A three-pole breaker moves all its contacts together through two parallel rods. Design the rod; both are alike, 120,000 a year in all.

The poles are at −35, 0 and +35 mm along it. Each has an insulating rotor 15.7 mm thick, and the rod passes through it 14.2 mm from the rotor's axis. Two steel cranks drive it, 10.9 to 12.4 mm either side of the middle. The ends run in curved slots in the outer pole boxes, whose outer faces are at ±49.25 mm; the case walls are at about ±49.5 mm. Those slots must stay hidden behind the rotor's disc, which limits the rod to 6 mm across.

Each outer rotor loads the rod sideways with 36 N when closed and about 70 N during a fault. Bending steals contact force, so keep the deflection there below 0.5 mm, which is 2° of rotor travel. The rod bridges poles 600 V apart, near hot gas.

A steel rod would be stiff, but it would join the poles electrically. Pultruded glass-fibre rod insulates and has its fibres along the length, where bending needs them. It is simply cut off and tumbled.

Stiffness sets the diameter. The rod rests in two cranks 23.3 mm apart and overhangs each by 23.4 mm to the middle of an outer rotor. At 5 mm diameter, and taking 30 GPa, the closed load bends it 36 × 23.4² × (23.4 / 3 + 23.3 / 2) / (30,000 × 30.7) = 0.42 mm. A 4 mm rod would bend 1.0 mm, which is too much.

Strength is no issue: 70 N × 23.4 mm / 12.3 mm³ = 133 MPa in a fault, well within what such rod stands in bending.

The length is 98 mm. Each end stops 0.25 mm inside the box's outer face, so it fills the slot that limits its travel, and the case walls keep it from sliding out. One plain diameter lets it slide through the centre rotor, and the cranks and outer rotors then slide on from its ends.

The model, in build123d:

```python
"""Drive rod, drawn along Z from one end: the middle pole is at Z = 49."""

from contextlib import contextmanager
from build123d import *

CUT = Mode.SUBTRACT
ROD_D = 5
ROD_LENGTH = 98


@contextmanager
def extruded(start, end, mode=Mode.ADD, plane=Plane.XY, taper=0):
    """Extrudes the sketch that is drawn inside it from one level over the plane to another."""
    with BuildSketch(mode=Mode.PRIVATE) as sketch:
        yield sketch
    solids = extrude(sketch.sketch, abs(end - start), dir=(0, 0, 1), mode=Mode.PRIVATE).solids()
    if taper:
        solids = [s.draft(s.faces().filter_by(Plane.XY, reverse=True), Plane.XY, taper) for s in solids]
    add([plane.offset(start).location * (s if end > start else s.mirror(Plane.XY)) for s in solids], mode=mode)


d = ROD_D
length = ROD_LENGTH
bore = 0
edge = 0

with BuildPart() as piece:
    with extruded(0, length):
        Circle(d / 2)
        if bore:
            Circle(bore / 2, mode=CUT)
    if edge:
        chamfer(piece.edges().filter_by(GeomType.CIRCLE), edge)

result = piece.part
```
